On the front of a paint spray gun, two air streams leave a flat head face and must not mix. Please design the seal between that face and the aluminium ring in front of it.

Measure from the nozzle's axis, first figure downwards, second sideways. The horn duct (5.5 mm) is at 11.5, +3.9; the ring's 5.44 mm tube passes through your part into it. The centre duct (5.5 mm) is at 11.5, -3.9. It feeds a channel in the ring's back, 8 mm wide, whose round end is centred at 10.0, -4.65. An M12 nozzle thread passes through the middle.

The ring is 34 mm across, has a 17.6 mm bore into which the channel opens, and stops 1.0 mm from the face. Around it a screwed ring leaves 35.9 mm. Air is at 2 to 3 bar, 7 at most, with traces of solvent. The nozzle's torque goes elsewhere, so little force is available. We need 8,000 a year.

With little force to press it, the seal has to be soft: closed-cell polyethylene foam, 1.5 mm thick, squeezed by a third into the 1.0 mm gap. It is flat, so a steel-rule die cuts it from sheet. Such a die wants webs of about 3 mm, and that sets the sizes.

The horn hole keeps the duct's 5.5 mm. The centre hole is 4.6 mm and sits 0.3 mm further out sideways. At the full 5.5 mm the web between the two would be 2.3 mm; now it is 3.05 mm. The smaller hole also lies wholly inside the ring's channel, so no foam edge crosses the channel's border. The 12.6 mm middle hole clears the thread by 0.3 mm a side and leaves 3.1 mm to the horn hole. The 35.8 mm outside leaves 3.0 mm beyond it.

These webs suit the die, but the foam seals only where the ring presses it. That leaves 1.6 mm between the channel and the horn hole, and just 0.6 mm between the ring's 17.6 mm bore and the horn hole. This last strip is the weak spot between the two streams.

Air pressure also squeezes closed cells, so the seal needs a test at 7 bar, with no pressure in the horn duct, so that the whole difference stands across the 0.6 mm strip. If it leaks there, the ring's bore must be made narrower at its back to widen the strip.

The part in CadQuery (millimetres):

```python
"""Head gasket."""

import cadquery as cq

DUCT_Y, DUCT_Z, DUCT_D = 3.9, -11.5, 5.5
GASKET_D, GASKET_THICK = 35.8, 1.5         # drawn at its free thickness; a third is squeezed out of it
GASKET_HOLES = [(12.6, (0, 0)), (DUCT_D, (-DUCT_Z, DUCT_Y)), (4.6, (-DUCT_Z, -DUCT_Y - 0.3))]   # nozzle, horn stub, centre air

gasket = cq.Workplane("XY").circle(GASKET_D / 2)
for d, at in GASKET_HOLES:
    gasket = gasket.moveTo(*at).circle(d / 2)
gasket = gasket.extrude(GASKET_THICK)

result = gasket
```
